- Upright output shaft that turns a camera head on its mast; 12 a year.
- Datum: middle of the worm wheel; + is up, toward the head.
- Worm wheel: 10 mm bore, 10 mm wide, with a 3 × 8 mm key.
- Bearings: two 6800 (10 mm bore, 5 mm wide), from 18 to 23 mm above and below.
- A loose spacer fills the gap between the wheel and the upper bearing.
- Head's hub: a D-shaped 10 mm bore, flat 3.5 mm from the axis, from +24.5 to +40. An M4 cross screw enters square to the flat at +28.5.
- The head must neither rattle nor lift off.
- Torque 3 Nm at most; 65 N sideways, 100 mm above the upper bearing. Outdoors.

Sideways shock governs, not torque: 65 N × 100 mm gives at most 6,500 / 33 mm³ = 197 MPa, at the cross hole. Steel 42CrMo4 carries that with ample reserve, so the bearings' bore can set the diameter.

A 12.5 mm collar fills the space between the wheel and the lower bearing. Wheel, spacer and upper bearing all go on from the top against it. Bearing seats are 10.01 mm; the upper end is 9.96 mm so that the hub goes on easily.

The flat starts at +24.5, where the hub begins, and runs to the end at +39.5, half a millimetre inside the hub. An M4 thread crosses the shaft through the flat. Its screw draws the two flats together, which takes out the play, and also keeps the head from lifting.

It is turned in two chuckings; flat and keyseat are milled, and the cross hole is tapped in a jig.

The part in CadQuery (millimetres):

```python
"""Pan shaft."""

import cadquery as cq

LEAD_IN = 0.5
RUN = 0.04
JOURNAL = 0.01
BEARINGS = {"6800": (10, 19, 5, 12.9)}  # bore, outside, width, inner ring
SMALL_SET = (1.5, 20, 24, 10, 24)
GIMBAL_KEYSEAT = (3, 8, 0, 3.2)
GIMBAL_DEPTH = 21
GIMBAL_COVER_T = 3
GIMBAL_BEARING = 18
GIMBAL_FLAT = GIMBAL_DEPTH + GIMBAL_COVER_T + 0.5
GIMBAL_D = (10, 3.5)
PAN_BOSS = (18, 7.5)
PAN_HUB_T = 8


def keyseat(width, length, z, floor):
    """A DIN 6885 seat on the +x side of a shaft."""
    return cq.Workplane("YZ", origin=(floor, 0, z)).slot2D(length, width, 90).extrude(10)


PAN_SHAFT = GIMBAL_FLAT + PAN_HUB_T + PAN_BOSS[1] - 0.5


def gimbal_shaft(end):
    """Each end that stands out of its cover has a flat."""
    (d, flat), journal = GIMBAL_D, GIMBAL_BEARING + BEARINGS["6800"][2]
    r_run, r_journal, r_collar = (d - RUN) / 2, (d + JOURNAL) / 2, 12.5 / 2
    shaft = (
        cq.Workplane("XZ")
        .polyline([
            (0, end),
            (r_run - LEAD_IN, end),
            (r_run, end + LEAD_IN),
            (r_run, -journal),
            (r_journal, -journal),
            (r_journal, SMALL_SET[3] / 2),
            (r_collar, SMALL_SET[3] / 2),
            (r_collar, GIMBAL_BEARING),
            (r_journal, GIMBAL_BEARING),
            (r_journal, journal - LEAD_IN),
            (r_journal - LEAD_IN, journal),
            (0, journal),
        ])
        .close()
        .revolve(360, (0, 0), (0, 1))
    )
    flat_cut = cq.Workplane("XY", origin=(flat, 0, end)).box(
        d - flat, 2 * d, -GIMBAL_FLAT - end, centered=(False, True, False)
    )
    return shaft.cut(keyseat(*GIMBAL_KEYSEAT)).cut(flat_cut)


def make_pan_shaft():
    """Drawn upside down about the wheel's middle: the head's end points to -z, so the brief's +28.5 is z = -28.5 here.
    A cross screw draws its flat against that of the hub, and keeps the head from lifting off."""
    screw_hole = (
        cq.Workplane("YZ", origin=(GIMBAL_D[1], 0, -GIMBAL_FLAT - PAN_HUB_T / 2))
        .circle(4 / 2)
        .extrude(-GIMBAL_D[0])
    )
    return gimbal_shaft(-PAN_SHAFT).cut(screw_hole)


result = make_pan_shaft()
```
